A small camera is clamped inside a plastic housing by one screw from each side. This insert sits under the left screw's head and spreads its pull over the housing wall. Datum: camera pivot on the craft's centre plane, x outward, y rearward, z up.

- Pocket in the wall: floor at x 13.3. Its corners (y, z) are near (7.4, 9.8), (-2, 8.4), (-7.2, 0), (-3.5, -8.6) and (6.8, -10.8).
- A round upright wall of 3.9 mm radius, centred at x 12.25, y 10, cuts into the pocket's rear.
- Screw: M2 x 8 cap head, 3.8 across, on the pivot. The camera's thread starts at x 9.5 and is 4 deep.
- The housing's side is at x 16.5, and the insert must not stand beyond it.
- It must not turn as the screw is tightened.
- Outdoor use, 150 a year.

The five-sided outline follows the pocket with 0.15 mm of play, so it cannot turn with the screw. A scallop of 4.05 mm radius clears the upright wall by the same amount.

The insert is 2.5 mm thick and ends at x 15.8, inside the housing's side. The screw head sits in a spot face 4.2 mm across and 0.8 deep, at x 15.0. An 8 mm screw then ends at x 7.0, which gives 2.5 mm of thread in the camera and leaves 1.5 mm spare. Under the head 1.7 mm of material remains.

PA12 is tough enough to be squeezed each time the angle is changed. Powder printing makes the odd outline without a tool, laid on its outer face. Edges are chamfered 0.3 mm to help it into the pocket. The outer face also has a slot 1.4 mm deep.

The part in build123d (millimetres):

```python
"""Left camera insert. About the camera's pivot. Its outline keys it in the nose; the screw draws it and the nose's wall against the camera."""

from build123d import *

STANDOFF_L = 30
M2_PRINTED = 2.4
STANDOFF_D = 5
STANDOFF_X = 12.25
STANDOFF_Y = (-61.5, -27.5, 29, 85.5)
PIVOT_Y = -71.5
SLIDE_D = STANDOFF_D + 0.4  # printed bores that slide over the standoffs
BORE_WALL = 1.2  # between a standoff's bore and the insert's pocket
INSERT = [(7.4, 9.8, 1), (-2, 8.4, 3), (-7.2, 0, 3), (-3.5, -8.6, 2.5), (6.8, -10.8, 2.5)]  # y and z about the pivot
INSERT_SEAT, INSERT_FACE, INSERT_SPOT, INSERT_SPOT_D, INSERT_PLAY = 13.3, 15.8, 0.8, 4.2, 0.15
INSERT_SLOT, INSERT_SLOT_AT, INSERT_SLOT_LEAN, INSERT_SLOT_DEEP = (7, 2.2), (0.3, -6.5), -15, 1.4


def rounded(corners):
    """A face through corners (x, y) or (x, y, radius)."""
    area = sum(a[0] * b[1] - b[0] * a[1] for a, b in zip(corners, corners[1:] + corners[:1]))
    with BuildSketch() as shape:
        Polygon(*[c[:2] for c in (corners if area > 0 else corners[::-1])], align=None)
        for x, y, *radius in corners:
            if radius and radius[0]:
                fillet(shape.vertices().sort_by_distance((x, y, 0))[0], radius[0])
    return shape.sketch


def insert_outline(play=0):
    with BuildSketch() as outline:
        add(rounded(INSERT))
        if play:
            offset(amount=play)
    return outline.sketch


with BuildPart() as insert:
    extrude(Plane.YZ.offset(INSERT_SEAT) * insert_outline(), INSERT_FACE - INSERT_SEAT)
    chamfer(insert.faces().filter_by(Axis.X).edges(), 0.3)
    with BuildSketch(Plane.YZ.offset(INSERT_FACE)), Locations(INSERT_SLOT_AT):
        SlotOverall(*INSERT_SLOT, INSERT_SLOT_LEAN)
    extrude(amount=-INSERT_SLOT_DEEP, mode=Mode.SUBTRACT)
    with Locations(Plane.YZ.offset(INSERT_FACE)):
        CounterBoreHole(M2_PRINTED / 2, INSERT_SPOT_D / 2, INSERT_SPOT)
    with Locations((STANDOFF_X, STANDOFF_Y[0] - PIVOT_Y, 0)):  # room for the wall round the standoff
        Cylinder(SLIDE_D / 2 + BORE_WALL + INSERT_PLAY, STANDOFF_L, mode=Mode.SUBTRACT)

result = insert.part
```
